Please design the short beam that ties together the two main members of a heavy cart's frame and holds up the deck between them. The main members' inner faces are 500 apart, and both are 120 deep. Their corners are rounded to a radius of 24, which leaves 72 of each face flat. The deck plate lies flush on top of them and of your beam.

Taking the cart's middle as datum, the beams are centred 2,050 and 1,740 behind it and 1,460 ahead. At the front one, two deck ribs, 30 wide and 45 deep, come from behind at 85 either side of the centreline. They end 30 short of the beam's centre and are welded to it there.

The worst load is one foot of a payload, 24.5 kN, at mid-span. All joints are welded, and the frame is painted afterwards. At three to a cart we use 180 a year.

A foot of 24.5 kN in the middle of a 500 mm span bends the beam with at most 3.1 kN m. A channel 120 deep, 60 wide and 8 thick has a modulus of 63 cm³, which gives 49 MPa in S235, so the section has plenty in hand.

I prefer the channel to a flat plate on edge because its 60 mm flange gives the deck a broad seat and shortens the unsupported plate on either side. A hollow section would do the same, but the channel's open side leaves every surface within reach of welding and paint.

The web's back is a flat face, 30 mm from the beam's centre, so at the front position the two ribs butt straight against it. The piece is one square saw cut at each end, 500 mm long, with no holes, and the same piece serves all three places.

At the main members' rounded corners the flanges end 6 to 24 mm short, too wide a gap for a sound weld, so leave the flange ends unwelded. Weld the web to the 72 mm of flat, on both its sides, with a throat of 4 mm. Each end then carries 12.3 kN on 576 mm², which is 21 MPa, or 52 MPa if these welds alone also resist the twist from a load 26 mm off the web's middle. Both are low for S235.

The model, in CadQuery:

```python
"""Cross beam. z runs along it from mid-span, x points down from mid-depth, and y points ahead from the web's back, which lies 30 behind the beam's centre."""

import cadquery as cq

BAND_H, BAND_W, BAND_T = 120, 60, 8
BEAM_X = 350
CHORD_W = 200
CHORD_IN = BEAM_X - CHORD_W / 2


def channel_section():
    inner = BAND_H / 2 - BAND_T
    return cq.Workplane("XY").polyline(
        [
            (-BAND_H / 2, 0),
            (BAND_H / 2, 0),
            (BAND_H / 2, BAND_W),
            (inner, BAND_W),
            (inner, BAND_T),
            (-inner, BAND_T),
            (-inner, BAND_W),
            (-BAND_H / 2, BAND_W),
        ]
    ).close()


result = channel_section().extrude(CHORD_IN, both=True)
```
